In a rover's stack of electronics, a narrow audio board is plugged into the board below by a header along its front edge. Its rear edge would hang free. Two of these parts, one per rear corner, hold it up.

- The facing sides of the two boards are 15.8 mm apart.
- Both boards are 1.6 mm thick and have a 2.7 mm hole at the same place, in line.
- Nothing may stand out beyond the boards' far sides.
- The nearest header body starts 11 mm from the hole's centre.
- A thumb on the board can load one post with 20 N.
- The audio board must lift off by unplugging alone.

Two a year are needed, for one rover.

Because the header already holds the board, the post only has to carry and locate, and can do without screws. It is a round pillar 15.8 mm long with a peg at each end.

The pegs are 2.2 mm in diameter in 2.7 mm holes, so the board drops on without forcing the header out of line. At 1.5 mm long they end just inside the 1.6 mm boards. A 0.4 mm chamfer helps them find the holes.

The shoulder under the audio board is 5.2 mm across. Less the hole, it bears on about 15.5 mm², so 20 N presses with 1.3 MPa. The foot is 7 mm across, and the body swells to 10 mm a little above it, well short of the header.

Two pieces don't pay for turning or moulding, so they are sintered upright in PA12.

The model, in build123d:

```python
"""Board post."""

from build123d import *

LEAD_IN = 0.4
BAR = 2.5
TALL_SOCKET = 13.3
GAP_AUDIO = BAR + TALL_SOCKET
PEG_D, PEG_L = 2.2, 1.5  # pegs of the posts
UP = (Align.CENTER, Align.CENTER, Align.MIN)
Z = Vector(0, 0, 1)


def rod(d, start, way, length, mode=Mode.ADD):
    with Locations(Location(Plane(start, z_dir=way))):
        Cylinder(d / 2, length, align=UP, mode=mode)


with BuildPart() as post:
    with BuildSketch(Plane.XZ):
        with BuildLine():
            Spline((3.5, 0), (5, 3.5), (4.3, 9), (2.6, GAP_AUDIO))
            Polyline((2.6, GAP_AUDIO), (0, GAP_AUDIO), (0, 0), (3.5, 0))
        make_face()
    revolve(axis=Axis.Z)
    rod(PEG_D, (0, 0, -PEG_L), Z, GAP_AUDIO + 2 * PEG_L)
    chamfer(post.edges().group_by(Axis.Z)[0] + post.edges().group_by(Axis.Z)[-1], LEAD_IN)

result = post.part
```
